- A pair of these arms carries one 12 mm pin with two rollers. Through it the cam closes a 12 kV breaker and a pawl then holds it closed.
- Main shaft: 30 mm steel, turning 40° per operation. Pin axis 50 mm from the shaft's axis and parallel to it, because the pin is the raceway of needle bearings.
- Along the shaft, from the cam's mid-plane: the cam roller fills 10.5 mm to each side, and the pawl roller lies outside the left arm, from 17.3 to 38.3 mm. The pawl presses at 26 mm.
- Load when held: 85 N m on the shaft (three links of 1.8 kN at 9.8 mm, plus the opening spring's 1.0 kN at 32 mm), so 1.7 kN on the pawl roller.
- 10,000 operations, indoors, with dust and occasional condensation.
- 2,400 a year.

The left arm has to fit between two rollers 6.8 mm apart, so both arms are 6 mm plate. That leaves 0.5 mm to the cam roller and 0.3 mm to the pawl roller.

The pawl roller overhangs. With the arms' middles 28 mm apart, the left one carries 1.7 × 40/28 = 2.4 kN. At the shaft's edge, 35 mm from the pin, the arm is about 36 mm high, which gives roughly 70 MPa in bending. S355 bears that easily and welds well to the shaft.

The outline is laser cut and tapers from a 20 mm radius round the shaft to 12 mm round the pin, where 6 mm of steel is left beside the hole. The 30.1 mm bore slides over the shaft for welding.

Welding pulls the arms, and a skewed pin would load its needles at one end. The 12 mm holes are therefore cut undersize for the jig's pins, and reamed in line after both arms are welded on. Zinc plating follows, together with the shaft, but with the reamed holes plugged: 8 µm of zinc on the wall would narrow them by 0.016 mm, and the pin, ground to 11.99 mm, has only 0.01 mm of play. The bare holes are greased when the pin goes in.

The model, in build123d:

```python
"""Roller arm, along y from the shaft's axis, which is x.

It is drawn from x = 0 to 6; in place its two faces stand 11 and 17 mm from the cam's mid-plane.
"""

import math
from build123d import *

MAIN_D = 30
ROLLER_R = 50
ARM_T = 6
HUB_R = 21
SIDE = Plane.YZ
CUT = Mode.SUBTRACT


def polar(radius, angle, centre=(0, 0)):
    return (centre[0] + radius * math.cos(math.radians(angle)), centre[1] + radius * math.sin(math.radians(angle)))


def outline(*corners):
    """A face from corners (u, v), or (u, v, radius) where they are rounded."""
    if sum(a[0] * b[1] - b[0] * a[1] for a, b in zip(corners, corners[1:] + corners[:1])) < 0:
        corners = corners[::-1]
    ends = []
    for before, corner, after in zip(corners[-1:] + corners[:-1], corners, corners[1:] + corners[:1]):
        tip, radius = Vector(corner[:2]), corner[2] if len(corner) > 2 else 0
        back, on = (Vector(before[:2]) - tip).normalized(), (Vector(after[:2]) - tip).normalized()
        half = math.radians(back.get_angle(on)) / 2
        middle = tip + (back + on).normalized() * (radius / math.sin(half) - radius) if radius else None
        ends.append((tip + back * (radius / math.tan(half)), middle, tip + on * (radius / math.tan(half))))
    edges = []
    for (start, middle, end), following in zip(ends, ends[1:] + ends[:1]):
        if middle is not None:
            edges.append(Edge.make_three_point_arc(start, middle, end))
        if (following[0] - end).length > 1e-6:
            edges.append(Edge.make_line(end, following[0]))
    return Face(Wire(edges))


def discs(diameter, *centres):
    with BuildSketch() as sketch:
        with Locations(*(centres or [(0, 0)])):
            Circle(diameter / 2)
    return sketch.sketch


def lever_outline(*eyes):
    """The outline that wraps eyes (u, radius) in a row along u."""
    with BuildSketch() as sketch:
        for u, radius in eyes:
            with Locations((u, 0)):
                Circle(radius)
        for (u0, r0), (u1, r1) in zip(eyes, eyes[1:]):
            lean = math.degrees(math.acos((r0 - r1) / (u1 - u0)))
            add(outline(polar(r0, -lean, (u0, 0)), polar(r1, -lean, (u1, 0)), polar(r1, lean, (u1, 0)), polar(r0, lean, (u0, 0))))
    return sketch.sketch


reach = ROLLER_R
tip = 12
hole = 12
thickness = ARM_T
hub = HUB_R - 1

with BuildPart() as arm:
    extrude(SIDE * lever_outline((0, hub), (reach, tip)), amount=thickness)
    extrude(SIDE * discs(MAIN_D + 0.1), amount=thickness, mode=CUT)
    extrude(SIDE * discs(hole, (reach, 0)), amount=thickness, mode=CUT)

result = arm.part
```
